This is the round eye of a block-built toy rabbit, which a child presses onto a single split peg and which also serves as a small pulley for a round cord up to 3 mm. The peg is 5.45 mm at the root and 6 mm long, with a bead 5.8 mm across between 4.8 and 5.0 mm from the block's face. Free pegs of the same size stand 12 mm away, beside it and below it. The eye must stay where it is set, with no rattle, and go on either way round. We need 40,000 a year.

The free pegs limit the diameter. Their beads reach 2.9 mm toward the eye, which leaves a radius of 9.1 mm, so I make it 18 mm across. It is 6 mm thick, the same as the peg's length, so the peg ends flush with the face.

An ordinary recess would let the bead relax and the eye would spin. I put a 5.7 mm seat where the 5.8 mm bead comes to rest, so the bead stays sprung 0.05 mm a side and grips. The seat is repeated at the other face, so the eye can be turned over.

The rim has a round groove 3.8 mm wide, down to 14.6 mm across, for the cord. A 3 mm cord reaches 10.3 mm from the middle, about 1 mm too far to pass between the eye and a free peg, so it has to turn its corner round the two open sides. A ring pocket 4.3 mm deep in the back keeps the middle from being one thick lump of ABS. In the mould the halves form the faces and the hole, and two slides form the groove.

The model, in CadQuery:

```python
"""Eye. A small pulley with a round groove; its face is at z = 3 and its back, at z = -3, lies on the block."""

import math
import cadquery as cq

LEAD_IN = 0.3
HOLE_D = 5.5
RECESS_DEPTH = 1.5
GRIP_D, GRIP_L = 5.7, 0.8       # this seat keeps the bead sprung, so that a piece holds its angle on one peg
BEAM_T = 6
EYE_D, EYE_ROOT_D, EYE_FLANGE = 18, 14.6, 1.1
SEAT_MOUTH_D = 6.6
EYE_CORING = 8.6, 12            # ring pocket in the back


def slope(height, angle):
    return height * math.tan(math.radians(angle))


def turned(*outline):
    """A solid of revolution about z from (radius, z) corners."""
    return cq.Workplane("XZ").polyline(outline).close().revolve(360, (0, 0), (0, 1))


def ring_pocket(inner_d, outer_d, z, angle=1):
    lean = slope(abs(z[1] - z[0]), angle)
    return turned((inner_d / 2, z[0]), (outer_d / 2, z[0]), (outer_d / 2 - lean, z[1]), (inner_d / 2 + lean, z[1]))


def peg_hole():
    """The hole through the eye, whose middle lies on z = 0: on each side a lead-in and a seat that grips the bead."""
    top, floor = BEAM_T / 2, BEAM_T / 2 - RECESS_DEPTH
    seat = (GRIP_D / 2, floor), (GRIP_D / 2, floor + GRIP_L), (SEAT_MOUTH_D / 2, top)
    half = [(HOLE_D / 2, floor - LEAD_IN), *seat, (0, top)]
    return turned(*[(r, -z) for r, z in half[::-1]], *half)


top = BEAM_T / 2
groove = top - EYE_FLANGE
groove_ring = (
    cq.Workplane("XZ")
    .center(0, 0)
    .moveTo(EYE_ROOT_D / 2 + groove, 0)
    .circle(groove)
    .revolve(360, (0, 0), (0, 1))
)

result = (
    cq.Workplane("XY", origin=(0, 0, -top))
    .circle(EYE_D / 2)
    .extrude(BEAM_T)
    .edges("%CIRCLE")
    .chamfer(LEAD_IN)
    .cut(groove_ring)
    .cut(peg_hole())
    .cut(ring_pocket(*EYE_CORING, (-top, top - EYE_FLANGE - 0.6)))
)
```
